- Closes the end bay of a model wing, so that it catches wind as a solid surface. It also holds a tracking ball.
- Datum: the axis of the bay's inner upright, at the height of the middle strut. Outboard and up are positive.
- Four tube axes bound the bay, with corners at (0, -40.5), (64, -30), (64, 0) and (0, 78) mm. The middle strut runs along height 0. All are 5 mm aluminium, and the plate lies on their aft side.
- A thin blade beside the inner upright reaches 2.4 mm outboard in the plate's plane.
- The ball's support stands on the front face at (28, 16), with an M4 screw from behind.
- Wind load about 0.15 N.
- Quantity: two a year, for splashes and damp air.

With 0.15 N of wind the plate needs little strength, and weight at a wing's tip is unwelcome. I laser-cut it from 0.8 mm 5052-H32 sheet, about 10 g, and bond it to the tubes. Welding sheet this thin to the frame would warp it.

The outline runs 1.25 mm outside the tube axes. The plate touches each tube along its crest, so this leaves a bed for epoxy on both sides of the contact. It also stays within the tubes' 2.5 mm radius, hidden from the front.

The inner edge is cut straight, 3.5 mm outboard of the upright's axis. That clears the blade by about 1 mm, so the plate isn't bonded to the upright; the sloping tubes, the end tube and the middle strut hold it.

A 4.5 mm hole at (28, 16) passes the M4 screw. The plate is flat, so the same blank turned over serves the opposite wing.

The part in build123d (millimetres):

```python
"""Tip plate. Closes the last bay, behind the tubes; its y is the height over the middle rail.

Its x runs outboard from the wing's hinge: the inner upright's axis, the brief's datum, is at x = 295.
"""

import math
from build123d import *

CLEAR = {2.5: 2.9, 3: 3.4, 4: 4.5, 5: 5.5, 10: 10.5}
WING_MARKER = (323, 1885)
WING_D = 5
ROOT_X, POST_PITCH, POSTS, TIP_BAY = 10, 57, 5, 64
BOOM_Z, TIP_Z, RAIL_Z, SHOULDER_Z, TOP_Z = 1782, 1839, 1869, 1911, 1947
POST_X = [ROOT_X + k * POST_PITCH for k in range(POSTS + 1)]
TIP_X = POST_X[-1] + TIP_BAY
RIM = ((ROOT_X, BOOM_Z), (ROOT_X, SHOULDER_Z), (POST_X[1], TOP_Z), (POST_X[-1], TOP_Z), (TIP_X, RAIL_Z), (TIP_X, TIP_Z))
BOOM_SLOPE = math.atan2(TIP_Z - BOOM_Z, TIP_X - ROOT_X)
POST_Z = [BOOM_Z + (x - ROOT_X) * math.tan(BOOM_SLOPE) for x in POST_X]
TIP_T = 0.8
TIP_PLATE_GAP = 3.5

with BuildPart() as part:
    with BuildSketch():
        corners = [(POST_X[-1], POST_Z[-1]), RIM[5], RIM[4], RIM[3]]
        Polygon(*((x, z - RAIL_Z) for x, z in corners), align=None)
        offset(amount=WING_D / 4)
        split(bisect_by=Plane.YZ.offset(POST_X[-1] + TIP_PLATE_GAP))
        with Locations((WING_MARKER[0], WING_MARKER[1] - RAIL_Z)):
            Circle(CLEAR[4] / 2, mode=Mode.SUBTRACT)
    extrude(amount=TIP_T / 2, both=True)

result = part.part
```
